- Lower floor of a round indoor robot that weighs 71 kg full and runs on wet floors. People lift it by this edge. 300 a year.
- Datum: centre of the underside; front is −y; mm.
- Surrounding cover: Ø486 inside. Its 4.2 mm screws rise at radius 232, at ±28°, ±152°, 90°, −60° and −120° from +x.
- M6 from below: pillars (±170, ±120), (±122, −172); shelf posts (±92, 70), (±92, 135).
- Upright Ø12 guide rods, with M6 in their ends: (±138, ±48). They must stand parallel.
- Tyres Ø170 x 45 at x = ±187, axle 15 up, moving ±15; their hubs reach in to x = ±160 and, within 32 mm of the axle's centre line, out to x = ±219.
- Axle clamps, 36 x 48 at (±138, 0), and a Ø16 pipe at (106, −18) pass through. So does each motor's Ø6 lead, which leaves the axle's end at (±118, 0) and turns up near x = ±96; it moves with the axle.
- Castors, M5 from below: (±37, −156), (±37, −208), (±59 and ±107, 151 and 199).
- M4: battery clamp from below (±55, −19), (±55, −175); motor driver from above (±72, 67), (±72, 123).

Nearly everything here is a hole in a flat plate, so it is laser-cut from 5 mm mild steel, tapped and powder coated. Five millimetres give an M5 castor screw six turns of thread, so no nuts are needed above.

The rods can't be located by their screws, which have 0.6 mm of play in 6.6 mm holes. Each rod stands in a Ø12.1 counterbore, 2 mm deep, and all four are cut in one set-up. That leaves 3 mm of steel under the rod for its screw to clamp. The seats are masked for the coating, as are the threads: 0.08 mm of powder on the wall would narrow Ø12.1 to Ø11.94, and the rod would not go in.

The wheel wells are 58 x 176 mm, centred on x = ±187. At the lowest wheel position the tyre has 3 mm free at each end. The tyre keeps 6.5 mm free on its outer side. The hub stands out further and would run 3 mm into the well's edge, so a notch 70 mm long takes that edge out to x = ±224 and leaves the hub 5 mm. The rim is 16.6 mm wide at the notch and narrows to 13.4 mm outside the well's corners, and people lift by it. Hands beside a wheel carry half the robot, 350 N. On 160 mm of rim, held at both ends, that makes 350 x 160 / 8 = 7 N m and about 125 MPa in the neck, and mild steel yields at 235 MPa. Wells 66 mm wide and centred on x = ±191 would clear the hub without a notch, but leave a neck of 5.8 mm, which would bend at about 290 MPa. An 86 x 54 mm window joins each well, for the axle clamp, the motor's lead and the pipe.

The outline and the wells are chamfered 0.5 mm underneath, because hands lift there.

CAD program (CadQuery, mm):

```python
"""Base plate."""

import math
import cadquery as cq

PLATE_T = 5
BASE_D, BASE_Z = 485, 70
EDGE_BREAK = 0.5  # under the base plate, where hands lift the robot
PILLARS = [(s * x, y) for x, y in ((170, -120), (170, 120), (122, -172)) for s in (-1, 1)]  # the battery slides out between the front two
CLEAR = {3: 3.4, 4: 4.5, 5: 5.5, 6: 6.6}
TRACK = 374
AXLE_FLAT_END = -31
BLOCK_W = 36
GUIDE_X = TRACK / 2 + AXLE_FLAT_END - BLOCK_W / 2
GUIDE_Y = 48
CAP_L = 48
ROD_SEAT = (12.1, 2)
WELL_W, WELL_L, WELL_X = 58, 176, 187  # they leave 13.4 mm of rim at their corners to lift by
HUB_NOTCH_W, HUB_NOTCH_L, HUB_NOTCH_X = 40, 70, 204  # in the wells' outer edges; the hubs reach out to x = 219
GUARD_T = 3
FRONT_CASTOR = dict(high=BASE_Z - GUARD_T, plate=(70, 90), holes=(52, 74), sheet=2.5, race=52, tread=42, hub=52, trail=18)
REAR_CASTOR = dict(high=BASE_Z, plate=(60, 60), holes=(48, 48), sheet=2, race=40, tread=20, hub=25, trail=23)
FRONT_CASTOR_AT, REAR_CASTORS_AT = (0, -182), [(-83, 175), (83, 175)]
BATTERY, BATTERY_Y = (210, 125, 100), -97
STRAP_HALF = BATTERY[1] / 2 + 0.5
STRAP_SCREWS = [(x, s * (STRAP_HALF + 15)) for x in (-55, 55) for s in (-1, 1)]
RACK_Y = 120
DRIVER_Y = 95
RACK_POSTS = [(x, y) for x in (-92, 92) for y in (-50, 15)]
DRIVER_SCREWS = [(x, y) for x in (-72, 72) for y in (-28, 28)]
SKIN_T = 3
DRUM_R = 246
DRUM_IN = DRUM_R - SKIN_T
LUG_SCREW = 11
FRONT_LUGS = [-152, -120, -60, -28]
REAR_LUGS = [28, 90, 152]


def polar(radius, degrees):
    return radius * math.cos(math.radians(degrees)), radius * math.sin(math.radians(degrees))


def about(centre, points):
    return [(centre[0] + x, centre[1] + y) for x, y in points]


def corners(wide, deep):
    return [(x * wide / 2, y * deep / 2) for x in (-1, 1) for y in (-1, 1)]


def openings(x, wide, long, radius):
    return (
        cq.Workplane("XY")
        .pushPoints([(-x, 0), (x, 0)])
        .rect(wide, long)
        .extrude(PLATE_T)
        .edges("|Z")
        .fillet(radius)
    )


GUIDES = [(s * GUIDE_X, y) for s in (-1, 1) for y in (-GUIDE_Y, GUIDE_Y)]
FRONT_CASTOR_SCREWS = about(FRONT_CASTOR_AT, corners(*FRONT_CASTOR["holes"][::-1]))
REAR_CASTOR_SCREWS = [p for at in REAR_CASTORS_AT for p in about(at, corners(*REAR_CASTOR["holes"]))]
DRUM_LUG_SCREWS = [polar(DRUM_IN - LUG_SCREW, a) for a in FRONT_LUGS + REAR_LUGS]
BATTERY_SCREWS = about((0, BATTERY_Y), STRAP_SCREWS)

plate = (
    cq.Workplane("XY")
    .circle(BASE_D / 2)
    .extrude(PLATE_T)
    .cut(openings(WELL_X, WELL_W, WELL_L, 14))  # wheel wells
    .cut(openings(HUB_NOTCH_X, HUB_NOTCH_W, HUB_NOTCH_L, 6))  # room for the turning hubs
    .cut(openings(GUIDE_X, BLOCK_W + 50, CAP_L + 6, 6))  # the axle cap, the motor's lead and the overflow's pipe dip through here
    .faces("<Z")
    .edges()
    .chamfer(EDGE_BREAK)
)

plate = (
    plate.copyWorkplane(cq.Workplane("XY", origin=(0, 0, PLATE_T)))
    .pushPoints(PILLARS + about((0, RACK_Y), RACK_POSTS))
    .hole(CLEAR[6])
    .pushPoints(GUIDES)
    .cboreHole(CLEAR[6], *ROD_SEAT)
    .pushPoints(FRONT_CASTOR_SCREWS + REAR_CASTOR_SCREWS)
    .hole(5)
    .pushPoints(BATTERY_SCREWS)
    .hole(CLEAR[4])
    .pushPoints(about((0, DRIVER_Y), DRIVER_SCREWS))
    .hole(4)
    .pushPoints(DRUM_LUG_SCREWS)
    .hole(5 + 0.2)
)

result = plate
```
